- Brings a rising nest into line with a fixed sealing cup before the two meet.
- Datum: the cup's mouth, z = 0, up positive.
- Cup: head 30.9 across from z = 0 to 13, shank 26.96 above it.
- Holder round the cup: bore 41.5 from z = -1 to 30.
- Nest: 30.9 across, its top at z = -24 when open. At least 15 mm must stay free above it for tweezers.
- A nut round the nest, with a flat face from 31 to 46 across, rises to z = -2.5. The sleeve has to give way to it.
- A light spring, 40.5 outside and 37.3 inside, pushes down from the holder's floor with 7 N and needs 14 mm at rest.
- Rubbing contact at each cell; electrolyte vapour. Quantity: 300 a year.

The surest way to line up nest and cup is to run both in the same bore. Both are 30.9 across, so the bore is 31 and passes over the cup's head onto the nest.

An inner lip 3 mm thick rests on the head's shoulder at z = 13 and keeps the sleeve from falling out. Its 27.5 hole clears the shank. With the spring needing 14 mm below the floor at 30, the top is at 16. I let the sleeve hang to z = -5, so it catches the nest 5 mm before the cup and leaves 19 mm open. That makes it 21 long.

When the nut arrives it lifts the sleeve 2.5 mm against the spring. The outside is 41.4, for 0.1 of play in the holder.

It rubs at every cell, so it is 440C, turned, hardened to 56 HRC and ground inside and out. Bevels at the lower end lead the nest in.

The part in CadQuery (millimetres):

```python
"""Guide sleeve. Here z = 0 is its lower end, which hangs at z = -5 from the cup's mouth."""

import math
import cadquery as cq

SLIP = 0.1  # loose sliding clearance
LOOSE = 0.5  # between faces that must not touch
BREAK = 0.3
EDGE = 0.5
BEVEL = 1
UNDERCUT_R, UNDERCUT_DEPTH, UNDERCUT_W = 0.6, 0.3, 2.5  # DIN 509 E, at ground shoulders
NEST_D = 31
GUIDE_D = 41.5
GUIDE_H = 21
GUIDE_LIP = 3
CUP_SHANK_D = 27

lip, hole = GUIDE_H - GUIDE_LIP, CUP_SHANK_D + LOOSE

# The nest bore, with a grinding relief from the shoulder down to the ground diameter
root = NEST_D + 2 * UNDERCUT_DEPTH
nest = (
    cq.Workplane("XZ")
    .polyline([
        (0, 0),
        (NEST_D / 2, 0),
        (NEST_D / 2, lip - UNDERCUT_W),
        (root / 2, lip - UNDERCUT_W + UNDERCUT_DEPTH / math.tan(math.radians(15))),
        (root / 2, lip),
        (0, lip),
    ])
    .close()
    .revolve(360, (0, 0, 0), (0, 1, 0))
    .faces(">Z").edges().fillet(UNDERCUT_R)
)

sleeve = (
    cq.Workplane("XY")
    .circle((GUIDE_D - SLIP) / 2)
    .circle(hole / 2)
    .extrude(GUIDE_H)
    .cut(nest)
    .faces("<Z").edges().chamfer(BEVEL)
    .faces(">Z").edges(cq.selectors.RadiusNthSelector(-1)).chamfer(EDGE)
    .faces(">Z").edges(cq.selectors.RadiusNthSelector(0)).chamfer(BREAK)
)

result = sleeve
```
